This is the first thing that a 24 kg drone, weightless in water, touches as it noses a 79 mm probe into its docking socket, and it must guide a probe that comes in up to 15 mm off axis. It sits in an acetal collar, in a bore of 148.2 mm and 12 deep, whose floor opens at 106 mm diameter and has twelve M4 threads on a 132 mm circle. A release key of 5 mm must pass parallel to the axis, 78.1 mm from it and on the same radius as one of the threads; the ring gets knocked and scraped in sea water, and 12 are made a year.

A guide that gets knocked should slide, not scratch the probe, and be easy to replace. Acetal does that, takes up little water and grows with its collar. The ring is turned from thick tube, then the release key's notch and the holes are milled.

The mouth is 116 mm, so the probe may be (116 − 79) / 2 = 18.5 mm off. It narrows over 22 mm to 106, where it meets the collar's opening without a ledge.

A 148 mm spigot centres the ring and bears on the collar's floor. The 152 mm rim stays 0.3 mm clear of the collar, so that only one face seats. Twelve M4 screws hold it, with their heads 1 mm below the face, where the probe can't catch them; 4 mm of wall remain beside each head at the mouth. A notch at the rim lets the release key pass. The inner cone is plain, without marking notches. One 16 mm wide that ended 4 mm above the collar's floor would leave a step up to 2.6 mm deep that faces the probe. The 79 mm nose would dip 0.2 mm into such a notch, so a square edge that came in 14.4 mm or more off axis could catch on the step, and the ring must guide one that is 15 mm off.

The model, in build123d:

```python
"""Face ring. z runs out of the socket along its axis: the collar's floor lies at z = 80 and its top at z = 92. The release key passes on +x."""

from collections import namedtuple
from math import cos, radians, sin
from build123d import *

COLLAR_TOP = 92
FACE_RING, FACE_Z, FACE_SPIGOT, FACE_SCREWS, FACE_SCREW_SEAT = (152, 116, 106), (80, 102), 148, (66, 12), 97
CAM_MODULE = 1.25
CAM_TEETH = 107
CAM_PINION = 18
CAM_CENTRES = CAM_MODULE * (CAM_TEETH + CAM_PINION) / 2
RELEASE_NOTCH = 8
CLEARANCE = {3: 3.4, 4: 4.5, 5: 5.5, 6: 6.6, 8: 9}
Z = Vector(0, 0, 1)
ON_FACE = (Align.CENTER, Align.CENTER, Align.MIN)


def polar(r, angle, z=0):
    return Vector(r * cos(radians(angle)), r * sin(radians(angle)), z)


def circle_of(r, count, z=0, first=0):
    return [polar(r, first + 360 * k / count, z) for k in range(count)]


def outline(points, mode=Mode.ADD):
    """A polygon in the open sketch; a third number rounds that corner."""
    face = Face(Wire.make_polygon([p[:2] for p in points]))
    for x, y, r in (p for p in points if len(p) == 3):
        face = face.fillet_2d(r, [face.vertices().sort_by_distance((x, y, 0))[0]])
    add(face, mode=mode)


def boss(d, at, way, length, mode=Mode.ADD):
    with Locations(Plane(at, z_dir=way)):
        Cylinder(d / 2, length, align=ON_FACE, mode=mode)


def turned(profile, mode=Mode.ADD):
    """A profile of (radius, z) or (radius, z, fillet), revolved about z."""
    with BuildSketch(Plane.XZ) as section:
        outline(profile)
    revolve(section.sketch, Axis.Z, mode=mode)


Drilling = namedtuple("Drilling", "use at way d depth through thread reach head sink ream")
DRILLED = []  # the hole table of the piece that was built last


def drilled(use, spots, way, d, depth, through=True, thread=0, reach=0, head=None, sink=0, ream=False):
    """Holes of diameter d, with a thread that is reach deep, a counterbore (diameter, depth) or a countersink."""
    mouth = [(head[0] / 2, 0), (head[0] / 2, -head[1]), (d / 2, -head[1])] if head else [(sink / 2, 0), (d / 2, (d - sink) / 2)] if sink else [(d / 2, 0)]
    if thread:
        mouth = [(thread / 2, 0), (thread / 2, -reach)] + [(d / 2, -reach)] * (not through)
    foot = [(d / 2, -depth)] * (not (thread and through)) + [(0, -depth - (0 if through else 0.3 * d))]
    tool = Solid.revolve(Face(Wire.make_polygon([(r, 0, z) for r, z in [(0, 0), *mouth, *foot]])), 360, Axis.Z)
    with Locations(*[Plane(at, z_dir=-way) for at in spots]):
        add(tool, mode=Mode.SUBTRACT)
    DRILLED.extend(Drilling(use, Vector(at), way, d, depth, through, thread, reach, head, sink, ream) for at in spots)


def cleared(use, size, spots, way, depth, head=None, sunk=False):
    drilled(use, spots, way, CLEARANCE[size], depth, head=head, sink=2.24 * size * sunk)


(outside, mouth, throat), (back, front), step = FACE_RING, FACE_Z, COLLAR_TOP + 0.3
with BuildPart() as ring:
    turned([(throat / 2, back), (FACE_SPIGOT / 2 - 0.5, back), (FACE_SPIGOT / 2, back + 0.5), (FACE_SPIGOT / 2, step), (outside / 2, step), (outside / 2, front - 1), (outside / 2 - 1, front), (mouth / 2, front)])
    boss(RELEASE_NOTCH, (CAM_CENTRES, 0, back), Z, front - back, Mode.SUBTRACT)
    cleared("collar screws", 4, circle_of(*FACE_SCREWS, front), -Z, front - back, head=(8, front - FACE_SCREW_SEAT))

result = ring.part
```
